A machine's left column is an aluminium plate 25 mm thick, 124.7 mm deep and 594 mm high, standing on a 10 mm base plate. Cables lie in an open pocket in its outer face, whose edges are chamfered by 0.5 mm. Hide that face, the front, the rear, the top and the base plate's edge, which lies 0.5 mm inside the outer face. Nothing may project past the column's inner face.

Datum: the middle of the column's foot. Front and rear edges each have M4 threads at mid-thickness, 128.5 and 486.5 mm up. The outer face has four M5 threads, 10.7 mm forward and 44.3 mm rearward, at heights of 372.5 and 459.5 mm. A bracket with a 3.4 kg soldering station is screwed to these through the cover. The cover comes off sideways for cable work. Make 300 a year, painted.

One folded sheet can wrap four faces of the column and still pull off sideways, so this is 1.2 mm DC01, laser-cut, bent and powder coated. The front, rear and top flanges are 26.2 mm over the outside, which ends them level with the column's inner face. Inside they are 125 mm apart, 0.15 mm clear of the column on each side. The bends need more room: their inside radius is 1.2 mm, and the column's 0.5 mm chamfers hold the sheet 0.13 mm off the outer face. The column's designer is therefore asked for 1.5 mm chamfers along the front, rear and top of that face. Its flat then ends at least 0.45 mm before the bends begin, and the sheet lies against it. Until the column's drawing has these chamfers, neither part should be made.

The outer face runs 11.5 mm below the column's foot, to hide the 10 mm base plate. The front flange must stop 0.5 mm above that plate, or it would stand on it; the rear one ends at the same height.

Four 4.5 mm holes in the flanges take the M4 screws. Four 5.5 mm holes in the face let the bracket's M5 screws through. These clamp the sheet flat between bracket and column, so the station's weight goes into the column and the thin sheet does not carry it.

CAD program (CadQuery, mm):

```python
"""Left column cover."""

import cadquery as cq

CLEAR = {2: 2.4, 3: 3.4, 4: 4.5, 5: 5.5, 6: 6.6, 8: 9, 16: 17.5}
SKIN = 1.2
CABINET_H = 550
CABINET_Z = 100
TOP_T = 1.5
SKIRT_Z = 680
RUBBER_FOOT_H = 30
PLATE_T = 10
PLATE_Z = CABINET_Z + CABINET_H - CABINET_Z + CABINET_Z + TOP_T + RUBBER_FOOT_H + PLATE_T
COLUMN_T = 25
COLUMN_D = 125
COLUMN_FRONT = 367
BRIDGE_TOP = 1287
COLUMN_Y, COLUMN_H = COLUMN_FRONT + SKIN + COLUMN_D / 2, BRIDGE_TOP - SKIN - PLATE_Z
COLUMN_SCREW_Z = (820, 1178)
STATION_SCREW_Y = (420, 475)
STATION_SCREW_Z = (1064, 1151)

half, top, low = COLUMN_D / 2 - SKIN, COLUMN_H - SKIN, 0.5
inside, outside, edge = -COLUMN_T / 2, -COLUMN_T / 2 - SKIN, COLUMN_T / 2
bend = 2 * SKIN  # outer radius; the inner one is SKIN

# Outer face with the front and rear flanges
sides = (
    cq.Workplane("XY", origin=(0, 0, low))
    .moveTo(edge, -half - bend)
    .lineTo(outside + bend, -half - bend)
    .tangentArcPoint((-bend, bend))
    .lineTo(outside, half)
    .tangentArcPoint((bend, bend))
    .lineTo(edge, half + bend)
    .lineTo(edge, half + SKIN)
    .lineTo(inside + SKIN, half + SKIN)
    .tangentArcPoint((-SKIN, -SKIN))
    .lineTo(inside, -half)
    .tangentArcPoint((SKIN, -SKIN))
    .lineTo(edge, -half - SKIN)
    .close()
    .extrude(top - low)
)

# Outer face, down over the skirt, with the top flange
cover = (
    cq.Workplane("XZ")
    .moveTo(outside, SKIRT_Z - PLATE_Z)
    .lineTo(outside, top)
    .tangentArcPoint((bend, bend))
    .lineTo(edge, top + bend)
    .lineTo(edge, top + SKIN)
    .lineTo(inside + SKIN, top + SKIN)
    .tangentArcPoint((-SKIN, -SKIN))
    .lineTo(inside, SKIRT_Z - PLATE_Z)
    .close()
    .extrude(half, both=True)
    .union(sides)
)

column_screws = (
    cq.Workplane("XZ")
    .pushPoints([(0, z - PLATE_Z) for z in COLUMN_SCREW_Z])
    .circle(CLEAR[4] / 2)
    .extrude(COLUMN_D, both=True)
)
station_screws = (
    cq.Workplane("YZ", origin=(inside, 0, 0))
    .pushPoints([(y - COLUMN_Y, z - PLATE_Z) for y in STATION_SCREW_Y for z in STATION_SCREW_Z])
    .circle(CLEAR[5] / 2)
    .extrude(2 * SKIN, both=True)
)

result = cover.cut(column_screws).cut(station_screws)
```
